- Rear and roof panel of a robot's controller housing; it carries every outside connection there.
- Datum: shoulder axis, y rearward, and the frame's rear ledge as height 0. The ledge has M4 threads at y 150, ±36. A bracket in front has M4 nuts at y -32, ±32, just under the roof.
- A plastic cover rests on the roof at height 169.5, with screws at y -42 and 40, ±51. Its sides leave 119 mm. It is open at the back, and an opening 88 mm wide bares roof and slope from y -40 rearward. Its outline falls from y 66, height 172, to y 144, height 124.
- To carry: a 108 mm square controller board with seven sockets facing rearward, an M32 conduit on the axis, a 16 mm lamp, three air unions, a 50 mm fan and two earth studs.
- 100 W of heat inside. Fingers must not reach the fan. 3,000 a year.

I make roof, slope, back and foot from one sheet. Board, fan, conduit and air unions can then be fitted and wired on the bench, and earth is continuous without straps between panels.

The sheet is 117 mm wide and follows the cover's outline just inside it. The conduit stands in the roof on the shoulder axis, where it only twists. The slope, 89 mm long, takes the fan and air unions. The back stands upright, 140 mm behind the axis, so the board's sockets look straight out through seven cut-outs. A short foot lies on the ledge.

Seven slots, 4.5 mm wide, guard the fan. They open about 860 mm² of its 1,355 mm² ring, but as drawn they are too wide to keep fingertips out: behind slots of over 4 mm, ISO 13857 asks for 10 mm to the blades, which run about 5 mm behind the panel's face. Before the panel is made, the slots must be narrowed to 4 mm, for which 2 mm is enough; about 780 mm² then stay open.

1.5 mm DC01 folds cleanly to a 2 mm radius and holds pressed nuts and standoffs. Laser and press brake suit a part with so many cut-outs, which may change with the board. Powder coating protects the visible faces.

The part in build123d (millimetres):

```python
"""Connector panel. The frame's rear ledge, the brief's height 0, is at z 280 here."""

import math
from collections import namedtuple
from build123d import *

CLEARANCE = {3: 3.4, 4: 4.5, 5: 5.5, 6: 6.6, 8: 9, 10: 11}  # ISO 273 medium
CLINCH_HOLE, STANDOFF_HOLE = 5.4, 4.2


def grid(xs, ys):
    return [(x, y) for x in xs for y in ys]


def both(size, about=0):
    return (about - size, about + size)


HOUSING_TOP = 452
COVER_WALL = 2.5
HOUSING_SCREWS = grid(both(51), (-42, 40))
BLOCK_REAR = 158
TRAY_TOP = 280
POWER_LAMP_AT, POWER_LAMP_HOLE = (28, 42), 16.2
SHEET, BEND_R = 1.5, 2
PANEL_HALF, PANEL_FRONT, PANEL_REAR, PANEL_TOP = 58.5, -50, 140, HOUSING_TOP - COVER_WALL
PANEL_BROW, PANEL_EAVE = 63.5, 402
PANEL_PATH = [(PANEL_FRONT, PANEL_TOP - SHEET / 2), (PANEL_BROW, PANEL_TOP - SHEET / 2), (PANEL_REAR - SHEET / 2, PANEL_EAVE),
              (PANEL_REAR - SHEET / 2, TRAY_TOP + SHEET / 2), (BLOCK_REAR - 1, TRAY_TOP + SHEET / 2)]
PANEL_FEET, PANEL_SCREWS = grid(both(36), [150]), grid(both(32), [-32])
PANEL_EARTHS = [(-32, 42), (30, -14)]
FAN_BORE = 47
FAN_AT = (0, 14)
FAN_SCREWS = grid(both(20), both(20))
GRILLE_SLOT = 4.5
GRILLE_PITCH = 6.5
BOARD_HOLE = 3.2
CONTROL_BOARD_Z = 341
CONTROL_BOARD_HOLES = grid(both(50), (-50, 0, 50))
DSub = namedtuple("DSub", "flange screws shell cut_out")
DSUB15, DSUB25 = DSub(39.2, 33.3, 24.7, (28.8, 11.4)), DSub(53, 47, 38.4, (42.5, 11.4))  # IEC 60807-3, set from behind
PANEL_DSUBS = {"stop": DSUB25, "pendant": DSUB15}
SOCKETS = {"stop": (-21.5, -18, *DSUB25.cut_out), "pendant": (28.5, -18, *DSUB15.cut_out), "lan": (39.5, 19, 23, 18), "usb": (35, -1, 15.6, 13.6),
           "inputs 1": (-22, 47.5, 41, 9), "inputs 2": (22, 47.5, 41, 9), "outputs": (-14, -3.5, 56, 9)}
PANEL_POSTS = [spot for name, size in PANEL_DSUBS.items() for spot in grid(both(size.screws / 2, SOCKETS[name][0]), [SOCKETS[name][1]])]
PANEL_PORTS = [(tube, (x, -25)) for tube, x in ((6, -24), (6, 24), (4, 0))]
FITTING_THREAD = 32


def slope_face():
    """The outside of the connector panel's slope, at its middle."""
    top, eave = (Vector(0, *p) for p in PANEL_PATH[1:3])
    out = Vector(1, 0, 0).cross(eave - top).normalized()
    return Plane((top + eave) / 2 + out * SHEET / 2, (1, 0, 0), out)


SLOPE_FACE = slope_face()


def round_sketch(d, spots=((0, 0),)):
    with BuildSketch() as sketch:
        with Locations(*spots):
            Circle(d / 2)
    return sketch.sketch


def window_sketch(width, height, spots=((0, 0),), radius=0):
    with BuildSketch() as sketch:
        with Locations(*spots):
            Rectangle(width, height)
        if radius:
            fillet(sketch.vertices(), radius)
    return sketch.sketch


def slot_sketch(start, end, width):
    along = Vector(end) - Vector(start)
    with BuildSketch() as sketch:
        with Locations(Vector(start) + along / 2):
            SlotCenterToCenter(along.length, width, rotation=math.degrees(math.atan2(along.Y, along.X)))
    return sketch.sketch


def pad(sketch, start, end, draft=0, plane=Plane.XY, mode=Mode.ADD):
    """Extrudes a sketch from one level of the plane to another; with draft it narrows on the way."""
    faces = [plane.offset(start) * face for face in sketch.faces()]
    way = plane.z_dir * math.copysign(1, end - start)
    faces = [face if face.normal_at().dot(way) > 0 else -face for face in faces]
    return extrude(faces, abs(end - start), dir=way, taper=draft, mode=mode)


def pocket(sketch, start, end, draft=0, plane=Plane.XY):
    return pad(sketch, start, end, draft, plane, Mode.SUBTRACT)


def bent_sketch(path, thickness):
    """The section of a bent sheet about its middle line."""
    with BuildSketch() as sketch:
        with BuildLine():
            FilletPolyline(*path, radius=BEND_R + thickness / 2)
        trace(line_width=thickness)
    return sketch.sketch


def shifted(spots, by):
    return [(x + by[0], y + by[1]) for x, y in spots]


PORT_THREAD = {6: 14, 4: 12}

with BuildPart() as panel:
    pad(bent_sketch(PANEL_PATH, SHEET), *both(PANEL_HALF), plane=Plane.YZ)
    for d, spots in ((FITTING_THREAD + 0.3, [(0, 0)]), (POWER_LAMP_HOLE, [POWER_LAMP_AT]), (CLINCH_HOLE, HOUSING_SCREWS), (CLEARANCE[4], PANEL_EARTHS),
                     (CLEARANCE[4] + 0.5, PANEL_SCREWS)):
        pocket(round_sketch(d, spots), PANEL_TOP - SHEET, PANEL_TOP)
    for tube, spot in PANEL_PORTS:
        pocket(round_sketch(PORT_THREAD[tube] + 0.2, [spot]), 1, -SHEET - 1, plane=SLOPE_FACE)
    pocket(round_sketch(CLEARANCE[4], shifted(FAN_SCREWS, FAN_AT)), 1, -SHEET - 1, plane=SLOPE_FACE)
    for x in (k * GRILLE_PITCH for k in range(-3, 4)):  # the fan's grille
        reach = math.sqrt(((FAN_BORE - GRILLE_SLOT) / 2) ** 2 - x ** 2)
        pocket(slot_sketch(*shifted(grid([x], both(reach)), FAN_AT), GRILLE_SLOT), 1, -SHEET - 1, plane=SLOPE_FACE)
    for x, z, width, height in SOCKETS.values():
        pocket(window_sketch(width, height, [(x, CONTROL_BOARD_Z + z)], 1), -PANEL_REAR, SHEET - PANEL_REAR, plane=Plane.XZ)
    for d, spots in ((STANDOFF_HOLE, CONTROL_BOARD_HOLES), (BOARD_HOLE, PANEL_POSTS)):
        pocket(round_sketch(d, shifted(spots, (0, CONTROL_BOARD_Z))), -PANEL_REAR, SHEET - PANEL_REAR, plane=Plane.XZ)
    pocket(round_sketch(CLEARANCE[4] + 0.5, PANEL_FEET), TRAY_TOP, TRAY_TOP + SHEET)

result = panel.part
```
